Design the floating block of an air coupler. Datum: centre of the coupling face; depths go down.

- Valve cartridges at x = ±89: flange 47.3 mm, underside 7.7 deep; barrel 41.94 mm, to 28 deep; retaining ring for a 47.5 bore, top 2.2 deep.
- Pins, 12.68 mm, 20 deep, at (-61, 53.5) and (61, -53.5), with M6 cross screws 10.5 deep.
- Rings, 38.07 x 5, underside 21 deep, at 60°, 180° and 300° on an 84 circle; 12 mm posts through them, float 5.2.
- Spring pairs at 0°, 120° and 240° on a 70 circle: 25 mm ones end 12.5 deep, 15 mm ones 8.5.
- Central M16 thrust screw and nut, 2,780 N.
- Plate below, 152 x 100, R19, top 44 deep; the block drops 4, tilts and twists 3°. Key access to M10 cap screws on 130 x 50.
- Two 3/4 NPT hoses, one long side, 7 bar.
- Module ledge per side: 88 wide, 13 deep, R77 wall, crest 4 in; M6 threads 73 apart, 6 in; 6 mm dowels 56 apart, 5 in.

Limits 270 x 160, 4 kg. 300 yearly.

I mill the block from 6061-T6 plate and hard anodise it. It comes to about 2.8 kg; steel would be over 8.

The valves and the end ledges set the length. Outside each retaining ring's groove I keep 2.1 mm of wall to the ledge's crest, which gives 240 mm. The width is 140 mm.

The plate needs a recess: 166 x 114 mm, 7 mm clear all round, with its roof 33.5 mm below the face. That leaves 10.5 mm over the plate for drop and tilt. Spring pockets with stepped pilots and a seat for the lock nut are cut into the roof.

The ports enter at x = ±95, outboard of the valves, so that their 19 mm passages miss the recess by 2.5 mm. At 32 mm deep they break into the floors of the cartridge bores, with no cross drilling to plug. The key holes are 14 mm: a key passes, but a 16 mm screw head stays captive.

The part in build123d (millimetres):

```python
"""Body. Origin: the middle of the coupling face."""

import math
from build123d import *

M6 = (6, 1, 5)
M16 = (16, 2, 14)
BODY_L, BODY_W, BODY_H = 240, 140, 51
CORNER = 6
EDGE, BURR, FINE_EDGE = 0.5, 0.3, 0.2  # chamfers: outer edges and lead-ins; pocket rims; small holes and sealing edges
KEY_HOLE_D = 14  # passes the key, but not the head of a mounting screw
MOUNT_X, MOUNT_Y = 130, 50  # pattern of the plate's M10 cap screws
LEDGE_W, LEDGE_DEPTH = 88, 13
LEDGE_R, LEDGE_CREST = 77, 4  # the curved wall, and how far its crest lies inside the flat
LEDGE_CORNER_R = 3
LEDGE_CHAMFER = 1.5
LEDGE_CHAMFER_L = 83  # along the front edge of the floor
LEDGE_TAP_PITCH, LEDGE_TAP_IN = 73, 6
LEDGE_TAP_DEPTH, LEDGE_DRILL_DEPTH = 12, 16
LEDGE_DOWEL_PITCH, LEDGE_DOWEL_IN, LEDGE_DOWEL_D = 56, 5, 6
LEDGE_DOWEL_DEPTH = 10
PORT_X, PORT_DEPTH = 95, 32
NPT_D, NPT_TAPER, NPT_PITCH, NPT_DRILL = 26.57, 1 / 16, 25.4 / 14, 23.4  # 3/4-14 NPT, ASME B1.20.1: major diameter at the mouth, taper, pitch, tap drill
NPT_MAKE_UP = 14.05  # L1 + L3: how far a fitting goes in, wrench tight
PORT_THREAD_L, PORT_DRILL_L = 23, 26  # the taper tap goes in until the L1 plug gauge stands flush, which leaves 18 of full thread
PORT_CHAMFER_D = 27
PASSAGE_D, PASSAGE_L, DRILL_POINT = 19, 75, 140
PIN_X, PIN_Y = 61, 53.5
PIN_D = 12.7
PIN_SHANK = 20
PIN_SCREW_DEPTH = 10.5
PIN_CBORE_D, PIN_CBORE_L = 11, 6.5
PIN_CLEAR_D = 6.6
PIN_CLEAR_L = 26
LIMITER_R, LIMITER_SINK = 42, 4.5
POCKET_D, POCKET_DEPTH = 38, 21
HEAD_H = 8
SHOULDER_L = 40
LIMITER_HOLE_D = 25
SHOULDER_SUNK = 8.5
PLATE_L, PLATE_W, PLATE_R, PLATE_T = 152, 100, 19, 25
PLATE_GAP = 10.5  # leaves 1.8 over the plate's corner at full compression, float and tilt
PLATE_CLEAR = 7  # all round: the body's skirt swings 6.8 at full float and tilt
MOUNT_L = 25
MOUNT_GRIP = 12
NUT_CBORE_D = 32
NUT_CBORE_L = 4
OUTER_SPRING, INNER_SPRING = (3.5, 25, 6.5), (2, 15, 10)  # wire, outer diameter, active coils
SPRING_R = 35
SPRING_POCKET_BODY = 21
SPRING_MOUTH_BODY = 34
OUTER_PILOT_L, INNER_PILOT_L, SPRING_PLAY = 5, 4, 0.5  # steps in each pocket that hold the end coils
OUTER_LEAD, INNER_LEAD = 1.5, 1
VALVE_X, VALVE_CBORE_D = 89, 47.5
NOSE_H = 10.5
NOSE_L = 14.2
FLANGE_T = 4
VALVE_BORE_D = 42
VALVE_BORE_DEPTH = 29
VALVE_LEAD, LEAD_ANGLE = 1.5, 30  # lead-in for the O-ring
SPIRAL_SINK = 2.2
SPIRAL_GROOVE_D = 49.8
SPIRAL_SLOT = 1.4


def tan(degrees):
    return math.tan(math.radians(degrees))


def three(radius, start):
    return [(radius * math.cos(math.radians(a)), radius * math.sin(math.radians(a))) for a in range(start, start + 360, 120)]


PLATE_Z = MOUNT_L - MOUNT_GRIP  # the plate's underside; the heights from here to FACE_Z count up from the tips of its M10 screws
PLATE_TOP = PLATE_Z + PLATE_T
SHOULDER_Z = PLATE_TOP - SHOULDER_SUNK
CONE_TOP = SHOULDER_Z + SHOULDER_L
FACE_Z = CONE_TOP + HEAD_H + LIMITER_SINK
ROOF = FACE_Z - PLATE_TOP - PLATE_GAP  # metal over the recess
RECESS_L, RECESS_W, RECESS_R = PLATE_L + 2 * PLATE_CLEAR, PLATE_W + 2 * PLATE_CLEAR, PLATE_R + PLATE_CLEAR
NPT = (round(NPT_D - NPT_TAPER * NPT_MAKE_UP, 1), NPT_PITCH, NPT_DRILL)  # the taper thread is drawn plain, at its size where a tight fitting ends
LIMITERS, SPRINGS = three(LIMITER_R, 60), three(SPRING_R, 0)
VALVES = [(-VALVE_X, 0), (VALVE_X, 0)]
PINS = [(-PIN_X, PIN_Y), (PIN_X, -PIN_Y)]
LEDGES = [((0, -BODY_W / 2), 0), ((BODY_L / 2, 0), 90), ((0, BODY_W / 2), 180), ((-BODY_L / 2, 0), 270)]
OUTER_PILOT_D, INNER_PILOT_D = (outer + SPRING_PLAY for _, outer, _ in (OUTER_SPRING, INNER_SPRING))
VALVE_CBORE_L = NOSE_L + FLANGE_T - NOSE_H
UP = (Align.CENTER, Align.CENTER, Align.MIN)
DOWN = (Align.CENTER, Align.CENTER, Align.MAX)


def rim(part, d, z):
    """The round edges of that diameter at that height."""
    return [e for e in part.edges().filter_by(GeomType.CIRCLE) if abs(e.radius - d / 2) < 1e-4 and abs(e.arc_center.Z - z) < 1e-4 and abs(e.center().Z - z) < 1e-4]


def ledge_outline():
    """Plan of one module ledge: the flat runs along x, the body lies toward +y."""
    half = LEDGE_W / 2
    with BuildSketch() as ledge:
        Rectangle(LEDGE_W, LEDGE_W / 2)
        with Locations((0, LEDGE_CREST + LEDGE_R)):
            Circle(LEDGE_R, mode=Mode.SUBTRACT)
        fillet(ledge.vertices().group_by(Axis.Y)[-1], LEDGE_CORNER_R)
        Polygon((-half, LEDGE_CHAMFER), (-half - 2 * LEDGE_CHAMFER, -LEDGE_CHAMFER), (half + 2 * LEDGE_CHAMFER, -LEDGE_CHAMFER), (half, LEDGE_CHAMFER), align=None)
    return ledge.sketch


def ledge_bevel():
    """What the chamfer along the front edge of a ledge's floor takes away, with its rounded run-outs."""
    reach = LEDGE_CHAMFER + EDGE
    with BuildPart() as bevel:
        with BuildSketch(Plane.YZ):
            Polygon((-EDGE, -reach), (LEDGE_CHAMFER, 0), (-EDGE - reach, 0), align=None)
        extrude(amount=LEDGE_CHAMFER_L / 2, both=True)
        with Locations((-LEDGE_CHAMFER_L / 2, -EDGE), (LEDGE_CHAMFER_L / 2, -EDGE)):
            Cone(0, reach, reach, align=DOWN)
    return bevel.part


def spring_pocket(mouth, depth):
    """What the pocket for a pair of springs takes away: its mouth, then a pilot with a lead-in for each spring."""
    outer, inner, step = OUTER_PILOT_D / 2, INNER_PILOT_D / 2, OUTER_PILOT_L - depth
    with BuildPart() as pocket:
        with BuildSketch(Plane.XZ):
            Polygon((0, 0), (0, -depth - INNER_PILOT_L), (inner, -depth - INNER_PILOT_L), (inner, -depth - INNER_LEAD), (inner + INNER_LEAD, -depth), (outer, -depth),
                    (outer, step - OUTER_LEAD), (outer + OUTER_LEAD, step), (mouth / 2, step), (mouth / 2, 0), align=None)
        revolve(axis=Axis.Z)
    return pocket.part


plan, bevel, pocket = ledge_outline(), ledge_bevel(), spring_pocket(SPRING_MOUTH_BODY, SPRING_POCKET_BODY)
flats = [Location(at, turn) for at, turn in LEDGES]
floors = [Pos(Z=-LEDGE_DEPTH) * flat for flat in flats]
with BuildPart() as body:
    Box(BODY_L, BODY_W, BODY_H, align=DOWN)
    chamfer(body.edges().filter_by(Axis.Z), CORNER)

    # Four module ledges, each with two M6 threads and two dowel holes
    with BuildSketch():
        with Locations(*flats):
            add(plan)
    extrude(amount=-LEDGE_DEPTH, mode=Mode.SUBTRACT)
    chamfer(body.edges().group_by(Axis.Z)[-1] + body.edges().group_by(Axis.Z)[0], EDGE)
    with Locations(*floors):
        add(bevel, mode=Mode.SUBTRACT)
        with Locations((-LEDGE_TAP_PITCH / 2, LEDGE_TAP_IN), (LEDGE_TAP_PITCH / 2, LEDGE_TAP_IN)):
            Cylinder(M6[0] / 2, LEDGE_TAP_DEPTH, align=DOWN, mode=Mode.SUBTRACT)
            Cylinder(M6[2] / 2, LEDGE_DRILL_DEPTH, align=DOWN, mode=Mode.SUBTRACT)
        with Locations((-LEDGE_DOWEL_PITCH / 2, LEDGE_DOWEL_IN), (LEDGE_DOWEL_PITCH / 2, LEDGE_DOWEL_IN)):
            Cylinder(LEDGE_DOWEL_D / 2, LEDGE_DOWEL_DEPTH, align=DOWN, mode=Mode.SUBTRACT)
    chamfer([e for d in {M6[0], LEDGE_DOWEL_D} for e in rim(body, d, -LEDGE_DEPTH) if e.is_closed], FINE_EDGE)

    # Recess for the backing plate, with the spring pockets and the lock nut's seat in its roof
    with BuildSketch(Plane.XY.offset(-ROOF)):
        RectangleRounded(RECESS_L, RECESS_W, RECESS_R)
    extrude(amount=ROOF - BODY_H, mode=Mode.SUBTRACT)
    chamfer(body.faces().sort_by(Axis.Z)[0].inner_wires()[0].edges(), EDGE)
    with Locations(*[Location((x, y, -ROOF), (180, 0, 0)) for x, y in SPRINGS]):
        add(pocket, mode=Mode.SUBTRACT)
    with Locations((0, 0, -ROOF)):
        Cylinder(NUT_CBORE_D / 2, NUT_CBORE_L, align=UP, mode=Mode.SUBTRACT)
    chamfer(rim(body, SPRING_MOUTH_BODY, -ROOF) + rim(body, NUT_CBORE_D, -ROOF), EDGE)

    # Limiter pockets, swivel thread, key holes and pin bores
    with Locations(*LIMITERS):
        CounterBoreHole(LIMITER_HOLE_D / 2, POCKET_D / 2, POCKET_DEPTH, ROOF)
    Hole(M16[0] / 2)
    with GridLocations(MOUNT_X, MOUNT_Y, 2, 2):
        Hole(KEY_HOLE_D / 2)
    with Locations(*PINS):
        Hole(PIN_D / 2, PIN_SHANK)

    # Cartridge bores, with a lead-in for the O-ring and a groove for the spiral ring
    with Locations(*VALVES):
        CounterBoreHole(VALVE_BORE_D / 2, VALVE_CBORE_D / 2, VALVE_CBORE_L, VALVE_BORE_DEPTH)
        with Locations((0, 0, -VALVE_CBORE_L)):
            Cone(VALVE_BORE_D / 2, VALVE_BORE_D / 2 + VALVE_LEAD * tan(LEAD_ANGLE), VALVE_LEAD, align=DOWN, mode=Mode.SUBTRACT)
        with Locations((0, 0, -SPIRAL_SINK)):
            Cylinder(SPIRAL_GROOVE_D / 2, SPIRAL_SLOT, align=DOWN, mode=Mode.SUBTRACT)
    chamfer([e for d in (POCKET_D, KEY_HOLE_D, PIN_D, VALVE_CBORE_D) for e in rim(body, d, 0)], BURR)
    chamfer(rim(body, M16[0], 0), EDGE)

    # Two taper-tapped 3/4 NPT ports, whose passages break into the floors of the cartridge bores
    with Locations(*[Location((x, -BODY_W / 2, -PORT_DEPTH), (90, 0, 0)) for x in (-PORT_X, PORT_X)]):
        CounterSinkHole(NPT[0] / 2, PORT_CHAMFER_D / 2, PORT_THREAD_L, 90)
        Hole(NPT[2] / 2, PORT_DRILL_L)
        Hole(PASSAGE_D / 2, PASSAGE_L)
        with Locations((0, 0, -PASSAGE_L)):
            Cone(0, PASSAGE_D / 2, PASSAGE_D / 2 / tan(DRILL_POINT / 2), align=DOWN, mode=Mode.SUBTRACT)

    # Cross holes for the pin screws
    with Locations(*[Location((x, math.copysign(BODY_W / 2, y), -PIN_SCREW_DEPTH), (math.copysign(90, -y), 0, 0)) for x, y in PINS]):
        CounterSinkHole(PIN_CBORE_D / 2, PIN_CBORE_D / 2 + FINE_EDGE, PIN_CBORE_L, 90)
        Hole(PIN_CLEAR_D / 2, PIN_CLEAR_L)

result = body.part
```
